Each boom of a drone ends in a lamp, and this part closes the boom and carries it. The boom is a tube with a 42 mm bore, ending flush with the end face of a motor mount that has two M3 threads, 14 mm either side of the boom's axis and 25 mm above it. The lamp is a 25 mm square board, 1.6 mm thick, with 2.7 mm holes 18 mm apart, fed by two thin wires from inside the boom. Its clear lens is 31 mm square, with a 26.8 mm square spigot 2 mm deep. Expect sun, light rain and steady vibration. Production is 120 a year.

I print this in ASA, for its resistance to sunlight, standing on the lens's seat. The face round that seat then hangs 2 mm above the bed, up to 17 mm wide, so it needs support, as does the floor of the lamp's recess. A 41.8 mm spigot, 6 mm long, centres the cap in the boom, and two M3 screws hold it to the mount. Their heads sit deep in 6 mm bores.

The outside tapers from 46.6 mm wide at the mount to 41 mm, over 16 mm. In front, a 27 mm square recess takes the board and then the lens's spigot, which is glued in and shuts the lamp off from rain. A raised 36 mm bezel frames the lens.

Behind the board a 5 mm floor gives its small tapping screws their grip. A 10 mm hole brings the wires through, and a 38 mm bore hollows out the middle.

CAD program (CadQuery, mm):

```python
"""Pod cap: x runs outward along the boom's axis, with the mount's end face at x = 45, and z points up."""

import cadquery as cq

CLEAR = {2.5: 2.9, 3: 3.4, 4: 4.5, 5: 5.5, 6: 6.6}  # ISO 273 clearance holes
SMALL_PILOT = 1.7
PRINT_FIT = 0.2  # play of a printed socket
BOOM_BORE = 42
MOUNT_HALF = 45
CAP_SCREWS = [(14, 25), (-14, 25)]
CAP_SEAT = 49
CAP_SPIGOT = 6
CAP_END, LAMP_X, LAMP_Z, LENS_W, LAMP_BOARD = 63, 56, 2, 31, 25
LAMP_HOLES = [(-9, 0), (9, 0)]


def rod(start, end, y, z, d):
    """A cylinder along x, from start to end."""
    return cq.Workplane("YZ", origin=(start, y, z)).circle(d / 2).extrude(end - start)


def outline(width, low, high, chin):
    """The cap's section, with rounded corners."""
    points = [(-width / 2, low), (width / 2, low), (width / 2 - 2, high), (2 - width / 2, high)]
    return (
        cq.Sketch()
        .polygon([*points, points[0]])
        .vertices("<Y")
        .fillet(chin)
        .reset()
        .vertices(">Y")
        .fillet(5)
        .reset()
    )


def rounded_block(x, z, width, height, radius, depth):
    """A block with rounded corners that runs outward from x."""
    sketch = cq.Sketch().rect(width, height).vertices().fillet(radius).reset()
    return cq.Workplane("YZ", origin=(x, 0, z)).placeSketch(sketch).extrude(depth)


part = (
    cq.Workplane("YZ", origin=(MOUNT_HALF, 0, 0))
    .placeSketch(
        outline(48, -25, 39, 22),
        outline(41, -19, 37, 10).moved(cq.Location(cq.Vector(0, 0, CAP_END - MOUNT_HALF))),
    )
    .loft()
)
spigot = rod(MOUNT_HALF - CAP_SPIGOT, MOUNT_HALF, 0, 0, BOOM_BORE - PRINT_FIT)
part = part.union(spigot.faces("<X").edges().chamfer(0.6))
part = part.cut(rod(0, LAMP_X - 5, 0, 0, BOOM_BORE - 4))

# the face steps back round the lens's bezel
step = (
    cq.Workplane("YZ", origin=(CAP_END - 2, 0, LAMP_Z))
    .rect(60, 80)
    .extrude(2)
    .cut(rounded_block(CAP_END - 2, LAMP_Z, LENS_W + 5, LENS_W + 5, 8, 2))
)
part = part.cut(step)
part = part.cut(rounded_block(MOUNT_HALF, 29, 17, 12, 4, 14))

for y, z in CAP_SCREWS:
    part = part.cut(rod(MOUNT_HALF, CAP_SEAT, y, z, CLEAR[3]))
    part = part.cut(rod(CAP_SEAT, CAP_END, y, z, 6))

part = part.cut(rounded_block(LAMP_X, LAMP_Z, LAMP_BOARD + 2, LAMP_BOARD + 2, 3, 10))
part = part.cut(rod(0, LAMP_X, 0, LAMP_Z - 7, 10))
for y, _ in LAMP_HOLES:
    part = part.cut(rod(0, LAMP_X, y, LAMP_Z, SMALL_PILOT))

result = part
```
